An underwater vehicle needs about 3 N more lift on its starboard side, forward. Find it in the free space under the deck.

Datum: x aft from the bow uprights, y to starboard from the centreline, z up from the floor. The deck's underside is at z = 200, and the part is fixed to it; here the deck is open except for a bar from x = 108 to 118. A marker tube ends at x = 75, an air bottle begins at x = 150, a camera reaches out to y = 41, and screw ends stand in from the side rail to y = 110. Nothing should hang below the rail's lower edge at z = 74. Centre the lift near x = 103, y = 69.

It has to keep its volume at 25 m in fresh water. One piece a year.

Lift is volume, so I want a plain block of rigid closed-cell foam that doesn't shrink at 2.5 bar. At 100 kg/m³ each litre lifts 0.9 kg, and 3 N needs 0.34 litre.

The height is the full 126 mm from deck to rail edge, which keeps the plan small: 50 mm along the vehicle and 54 mm across. The volume is 50 x 54 x 126 = 0.34 litre, and the lift 0.34 x 0.9 x 9.81 = 3.0 N.

Centred at x = 103 and y = 69, it clears the marker tube by 3 mm, the camera by 1 mm, the screw ends by 14 mm and the bottle by 22 mm.

It is sawn from sheet or block with six flat faces. The top is glued to the deck's bar over 10 x 54 mm, so it needs no holes. In water the lift acts 10 mm ahead of the bar's middle, so it presses at the bar's forward edge and pulls at the aft one: 3 N x 10 mm = 30 Nmm on 54 x 10²/6 = 900 mm³ is 0.03 N/mm², which glue and foam bear many times over. If the vehicle floats out of trim, a saw cut corrects it.

CAD program (FreeCAD, mm):

```python
"""Starboard foam block.

The origin is the middle of its top face, which sits at x = 103, y = 69, z = 200 on the vehicle; the axes point the same way.
"""

import FreeCAD as App
import Part
from FreeCAD import Vector

DECK_Z = 200
MID_FOOT = 180
FOAM_BLOCKS = {  # size, and middle of the top face: the vehicle floats level and displaces 1% more than it weighs
    "Fore": ((30, 92, 126), (59, 0, DECK_Z)), "Port": ((108, 54, 126), (132, -69, DECK_Z)), "Starboard": ((50, 54, 126), (103, 69, DECK_Z)),
    "Centre": ((128, 30, 126), (226, 17, DECK_Z)), "Midship": ((100, 126, 126), (342, -33, DECK_Z)), "Aft": ((56, 214, 104), (595, 5, MID_FOOT))}
name = "Starboard"

length, width, height = FOAM_BLOCKS[name][0]
block = Part.makeBox(length, width, height, Vector(-length / 2, -width / 2, -height))

result = block
Part.show(result)
```
